A household robot carries its battery pack in a bay that is closed from below by a removable cover. Something must keep the pack from rattling and hold it up towards the spring contacts in the bay's roof.

- The pack weighs 410 g. Its underside is 37 × 132 mm, with 9 mm radii along both long edges, so only a strip 19 mm wide is flat.
- With the cover closed, 1.5 mm remains between the flat strip and the cover's level inner face.
- The pack has 0.2 mm of free height above it.
- The part stays with the cover when the pack is changed.
- Indoor use, with vibration from motors and floor joints.
- 60,000 a year.

The gap is thin and its height varies with two mouldings, so the part should be soft rather than exact. I use a foam sheet 2 mm thick, which the closed cover squeezes by 0.5 mm, a quarter of its thickness. Once the foam has lifted the pack through its 0.2 mm of free height, the gap is 1.7 mm and 0.3 mm of squeeze is left, 15%.

The pad is 24 × 100 mm, well inside the pack's outline. It reaches 2.5 mm past the flat strip on each side. There the pack's 9 mm radius has risen by only 0.35 mm, so the gap is 1.85 mm and the foam still touches. With the pack up against the roof the gap there is 2.05 mm, and the outermost 0.2 mm of foam on each side comes free, which does no harm. The pack's weight spreads to 4.0 N / 2,400 mm² = 1.7 kPa. The foam grade must also outpush the spring contacts, and still do so at 0.3 mm of squeeze, which a sample has to confirm.

A plain outline with 3 mm corners is cut from sheet on a steel-rule die. Glued to the cover, it comes away with it.

The part in build123d (millimetres):

```python
"""Battery pad."""

from build123d import *

def rect(x0, x1, y0, y1, r=0, grow=0):
    with BuildSketch() as s:
        with Locations(((x0 + x1) / 2, (y0 + y1) / 2)):
            Rectangle(abs(x1 - x0) + 2 * grow, abs(y1 - y0) + 2 * grow)
        if r:
            fillet(s.vertices(), r + grow)
    return s.sketch


def pads(length, width, *centres, r=0):
    return Sketch() + [rect(x - length / 2, x + length / 2, y - width / 2, y + width / 2, r) for x, y in centres]


sketch = pads(24, 100, (0, 0), r=3)
thickness = 2

with BuildPart() as p:
    with BuildSketch():
        add(sketch)
    extrude(amount=thickness)

result = p.part
```
